A drone's camera tilts in the nose between two half drums, and this is the driven half; 300 a year. With x along the tilt axis from the camera's middle, the camera body is 19 mm square and reaches 4 mm ahead of the axis and 6 mm behind, with a 14 mm cap on its back, a 13 mm lens barrel in front, which narrows between 11.5 and 15 mm from the axis to a 7.6 mm nose that ends at 18.3 mm, and an M2 thread on the axis in its side; the other half starts at x -0.1, and a bearing's flange stands at x 11.2. A 19-tooth pinion of module 1, from x 8.1 to 11.4 and 24 mm behind the axis at 20° above level, gives up to 0.15 N m at the drum; the fixed cover round the drum has a radius of 17.5 mm and a 9 mm slot in which the lens's nose runs, and the tilt is 110° from a servo of 180°.

The 24 mm distance and the 19-tooth pinion call for 29 teeth, so 110° of tilt takes 168° of the servo. The teeth are part of the drum half, in PA12 printed from powder. The tilt axis stands upright in the printer, so the layers run along the flanks.

At 0.15 N m the tooth force is 0.15 / 0.0145 = 10 N, over 3.1 mm of common width. That is about 10 MPa at the root. The teeth are thinned by 0.15 mm for backlash.

The drum has a radius of 16.8 mm, which leaves a 0.7 mm gap to the cover that hinders rain and dust. It ends at x 7.5, and the gear fills the room from there to the bearing.

A rectangular pocket takes the camera sideways with 0.15 mm of play and turns it by its flats, so the pivot screw needn't turn it. That screw clamps through 1.7 mm of nylon beside the camera. The lens and cap clearances end inside the drum; the pocket reaches into the gear, 1.8 mm inside its tooth roots.

CAD program (CadQuery, mm):

```python
"""Geared carrier."""

import math
import cadquery as cq

PLAY = 0.3  # round the camera's lens and cap
MODULE = 1
CARRIER_TEETH = 29
CARRIER_BACKLASH = 0.15
MESH_ANGLE = 20
CAMERA = 19
CAMERA_FRONT = -4
CAMERA_BACK = 6
LENS_D, LENS_CONE, LENS_NOSE_D, LENS_FRONT = 13, (-11.5, -15), 7.6, -18.3  # M12 cone lens, whose nose runs in the slot
CAMERA_CAP = 14
CAMERA_CAP_H = 2
CARRIER_R = 16.8
CARRIER_DRUM = 7.5
CARRIER_SPLIT = 0.1
BUSH_T = 0.75
FRAME_IN = 11.95
GEARED_END = FRAME_IN - BUSH_T


def polar(r, angle):
    return r * math.cos(math.radians(angle)), r * math.sin(math.radians(angle))


def block(xs, ys, zs):
    """A box between two values on each axis."""
    return cq.Workplane("XY").box(abs(xs[1] - xs[0]), abs(ys[1] - ys[0]), abs(zs[1] - zs[0])).translate(
        (sum(xs) / 2, sum(ys) / 2, sum(zs) / 2)
    )


def gear_outline(plane, teeth, backlash, start):
    """Involute teeth of 20 degrees, the first at the start angle."""
    pitch = MODULE * teeth / 2
    base, tip, root = pitch * math.cos(math.radians(20)), pitch + MODULE, pitch - 1.25 * MODULE
    involute = lambda r: math.tan(math.acos(base / r)) - math.acos(base / r)
    half = lambda r: math.degrees((math.pi * MODULE / 2 - backlash) / (2 * pitch) + involute(pitch) - involute(r))
    radii = [base + (tip - base) * (k / 4) ** 1.5 for k in range(5)]
    step = 360 / teeth
    gear = plane.moveTo(*polar(root, start - half(base)))
    for k in range(teeth):
        a = start + k * step
        gear = (
            gear.lineTo(*polar(base, a - half(base)))
            .spline([polar(r, a - half(r)) for r in radii[1:]], includeCurrent=True)
            .threePointArc(polar(tip, a), polar(tip, a + half(tip)))
            .spline([polar(r, a + half(r)) for r in radii[-2::-1]], includeCurrent=True)
            .lineTo(*polar(root, a + half(base)))
            .threePointArc(polar(root, a + step / 2), polar(root, a + step - half(base)))
        )
    return gear.close()


def lens(play=0):
    """The camera's lens, along -y: barrel, cone and nose."""
    r, nose = LENS_D / 2 + play, LENS_NOSE_D / 2 + play
    return (
        cq.Workplane("XY")
        .polyline([
            (0, 0),
            (r, 0),
            (r, LENS_CONE[0] - play),
            (nose, LENS_CONE[1] - play),
            (nose, LENS_FRONT),
            (0, LENS_FRONT),
        ])
        .close()
        .revolve(360, (0, 0), (0, 1))
    )


drum = cq.Workplane("YZ").workplane(offset=CARRIER_SPLIT).circle(CARRIER_R).extrude(CARRIER_DRUM - CARRIER_SPLIT)
shoulder = gear_outline(
    cq.Workplane("YZ").workplane(offset=CARRIER_DRUM), CARRIER_TEETH, CARRIER_BACKLASH, MESH_ANGLE
).extrude(GEARED_END - CARRIER_DRUM)
camera = block(
    (-CAMERA / 2, CAMERA / 2),
    (CAMERA_FRONT - 0.15, CAMERA_BACK + 0.15),
    (-CAMERA / 2 - 0.15, CAMERA / 2 + 0.15),
)
cap = cq.Workplane("XZ").circle(CAMERA_CAP / 2 + PLAY).extrude(-(CAMERA_BACK + CAMERA_CAP_H + PLAY))

result = (
    drum.union(shoulder)
    .cut(camera)
    .cut(lens(PLAY))
    .cut(cap)
    .faces(">X")
    .workplane(origin=(GEARED_END, 0, 0))
    .hole(2 * 1.1, 3)
)
```
